The left front of a lifter robot needs a ramp that slides under opponents and turns blows away from the wheel. Datum: ground below the front axle's middle, x left, y rearward, z up.

- A support 10 wide at x 36 has a face rising rearward at 40° through y -57.1, z 20.5, with a pilot for a 3.5 mm countersunk screw there.
- The side rail offers a flat at x 88, ahead of y 4, with 2.7 mm pilots for 3.5 mm screws at (y, z) -5, 31 and -7, 11. Its nose slopes from y -38 at z 7.5 to y -5.5 at z 36.5.
- A 12 mm wide arm moves at x 0; keep 4 mm clear of it.
- The front wheel, 41.3 in diameter, turns on the front axle between x 64.3 and 74.5; stay clear of it.
- Stay behind y -95, inside x 92 and below z 40, so the robot can drive inverted.
- During a lift the lip rests on the floor with up to 9 N. Weapons strike the ramp.

Quantity: one yearly.

A thin lip that is struck and scraped has to be hard, so the wedge is 2 mm wear steel of 450 HB. It is one sheet with two bends. Welded facets would be softened beside the seams.

The front facet lies on the support at 40°. A wide bend of 20 mm inside radius leads into a corner facet at 50°, which turns side hits away from the wheel. A tighter bend then brings the sheet flat onto the rail. Its 7 mm inside radius is 3.5 thicknesses, as this steel needs.

The lip is ground level from below at 0.5 mm above the floor, with a 0.3 mm blunt edge that resists chipping. It touches down when the robot leans forward. The inner edge runs from x 16 at the lip to x 11 at the top, at least 5 mm clear of the arm.

The front screw lies flush, so nothing on the two slopes catches an opponent. The side flange's two holes are countersunk like the front one, 7 mm wide at 90° over a 4.4 mm hole, and take countersunk screws that end flush at x 90: a pan head there would stand about 2.6 mm proud, to x 92.6, which is past the limit of x 92 and in the way of a side blow. The top ends at z 38.

The model, in CadQuery:

```python
"""Left wedge."""

import math
import cadquery as cq

SINK_35 = 7.0
SINK_35_HOLE = 4.4
GROUND_GAP = 3
WEDGE_T = 2
LIP_Y, LIP_Z, LIP_LAND, WEDGE_TOP = -84, 0.5, 0.3, 38
LIP_INNER_X, TOP_INNER_X, LIP_CORNER_X, WEDGE_X, WEDGE_END_Y = 16, 11, 57, 90, 2
FRONT_SLOPE, CORNER_SLOPE, CORNER_TURN = 40, 50, 42
WEDGE_RADII = (20, 7)  # inside: the sweep round the corner; the fold to the side flange, 3.5 thicknesses for wear steel
WEDGE_SCREW_X, WEDGE_SCREW_Z = 36, 22
FLANGE_SCREWS = ((-5, 31), (-7, 11))


def sin(degrees):
    return math.sin(math.radians(degrees))


def cos(degrees):
    return math.cos(math.radians(degrees))


def tan(degrees):
    return math.tan(math.radians(degrees))


FRONT_NORMAL = cq.Vector(0, -sin(FRONT_SLOPE), cos(FRONT_SLOPE))


def wedge_face_y(z):
    """Where the wedge's front facet passes a height."""
    return LIP_Y + (z - LIP_Z) / tan(FRONT_SLOPE)


WEDGE_SCREW = cq.Vector(0, wedge_face_y(WEDGE_SCREW_Z), WEDGE_SCREW_Z)


def wedge_bends(steps=4):
    """Each bend of the left wedge as lines across the sheet: (outward normal, lower end, upper end)."""
    corner = cq.Vector(sin(CORNER_SLOPE) * sin(CORNER_TURN), -sin(CORNER_SLOPE) * cos(CORNER_TURN), cos(CORNER_SLOPE))
    normals = (FRONT_NORMAL, corner, cq.Vector(1, 0, 0))
    lip_corners = (
        cq.Vector(LIP_CORNER_X, LIP_Y, LIP_Z),
        cq.Vector(WEDGE_X, LIP_Y + (WEDGE_X - LIP_CORNER_X) * tan(CORNER_TURN), LIP_Z),
    )
    bends = []
    for a, b, point, inside in zip(normals, normals[1:], lip_corners, WEDGE_RADII):
        radius, along = inside + WEDGE_T, a.cross(b).normalized()
        centre = point - (a + b) * (radius / (1 + a.dot(b)))
        lines = []
        for k in range(steps + 1):
            turn = a.getAngle(b) * k / steps
            normal = a * math.cos(turn) + along.cross(a) * math.sin(turn)
            on = centre + normal * radius
            lines.append((normal, *[on + along * ((z - on.z) / along.z) for z in (LIP_Z + LIP_LAND, WEDGE_TOP)]))
        bends.append(lines)
    return bends


WEDGE_INNER_EDGE = [cq.Vector(x, wedge_face_y(z), z) for x, z in ((LIP_INNER_X, LIP_Z + LIP_LAND), (TOP_INNER_X, WEDGE_TOP))]
WEDGE_REAR_EDGE = [cq.Vector(WEDGE_X, WEDGE_END_Y, z) for z in (GROUND_GAP - 1, WEDGE_TOP)]

sweep_lines, fold_lines = wedge_bends()
facets = (
    (FRONT_NORMAL, WEDGE_INNER_EDGE, sweep_lines[0][1:]),
    (fold_lines[0][0], sweep_lines[-1][1:], fold_lines[0][1:]),
    (fold_lines[-1][0], fold_lines[-1][1:], WEDGE_REAR_EDGE),
)

sheet = []
for normal, start, end in facets:  # front facet, corner facet, side flange
    outline = cq.Wire.makePolygon([*start, *end[::-1]], close=True)
    sheet.append(cq.Solid.extrudeLinear(outline, [], normal * -WEDGE_T))
for lines in (sweep_lines, fold_lines):
    sections = [
        cq.Wire.makePolygon([low, high, high - normal * WEDGE_T, low - normal * WEDGE_T], close=True)
        for normal, low, high in lines
    ]
    sheet.append(cq.Solid.makeLoft(sections))

below = cq.Workplane("XY", origin=(0, 0, LIP_Z)).rect(400, 400).extrude(-10)
wedge = cq.Workplane("XY").newObject(sheet).combine().cut(below)  # the lip is ground level from below

front = cq.Workplane(cq.Plane(origin=WEDGE_SCREW, xDir=(1, 0, 0), normal=FRONT_NORMAL))
wedge = wedge.copyWorkplane(front).pushPoints([(WEDGE_SCREW_X, 0)]).cskHole(SINK_35_HOLE, SINK_35, 90, depth=2 * WEDGE_T)

flange = cq.Workplane("YZ", origin=(WEDGE_X, 0, 0))
wedge = (
    wedge.copyWorkplane(flange)
    .pushPoints(FLANGE_SCREWS)
    .cskHole(SINK_35_HOLE, SINK_35, 90, depth=2 * WEDGE_T)  # a pan head would pass x 92
)

result = wedge
```
